Telescopic boom tubes need sliding pads between them, above and below, at the tail of each inner tube. The pad sits on the inner tube's outer face, located by a 12 mm hole through the 6.35 mm wall, and nothing may stand out inside the tube. The next tube's inner face is 9.52 mm away. A shim of 0.76 mm nominal, with a 12.3 mm bore, lies under the pad, and 0.4 mm of play should remain. The most heavily loaded pads take about 9 kN each and slide 700 mm at 45 mm/s, in damp and dust and without regular greasing. We use 2,700 a year.

Acetal slides on steel without grease and hardly swells in the wet, so the play stays as set. The head is 30 mm across. With its 1 mm edge chamfer the sliding face is 28 mm, and 9,000 N on 616 mm² is about 15 MPa.

The height follows from the gap: 9.52 less 0.76 for the shim and 0.4 for play leaves 8.36 mm. Wear, and tubes that measure differently, are taken up by changing the shim, so one button serves every place.

A stem of 11.9 mm drops into the 12 mm hole and takes the sliding drag. It is 5 mm long. After the shim, 4.2 mm lies in the wall, so it can't reach the inside. No screw is needed, since the 0.4 mm of play is far too little for the stem to climb out.

It is a plain turned shape, cut from bar without a mould.

The part in OpenSCAD (millimetres):

```openscad
// Top button.

$fn = 96;

T6 = 6.35;
WALL = T6;
OUTER = [133.35, 196.85];
MIDDLE = [114.3, 165.1];
TOP_STEP = (OUTER[1] - MIDDLE[1]) / 2;
PAD_PLAY = 0.4;
BUTTON_D = 30;
BUTTON_STEM = 12;
BUTTON_STEM_L = 5;
BUTTON_SHIM = 0.76;

// A piece turned about Z from its half section, [radius, z].
module turned(profile) {
    rotate_extrude()
        polygon(profile);
}

step = TOP_STEP;

stem = BUTTON_STEM / 2 - 0.05;
head = BUTTON_D / 2;
height = step - WALL - PAD_PLAY - BUTTON_SHIM;

turned([
    [0, -BUTTON_STEM_L],
    [stem - 0.5, -BUTTON_STEM_L],
    [stem, 0.5 - BUTTON_STEM_L],
    [stem, 0],
    [head, 0],
    [head, height - 1],
    [head - 1, height],
    [0, height]
]);
```
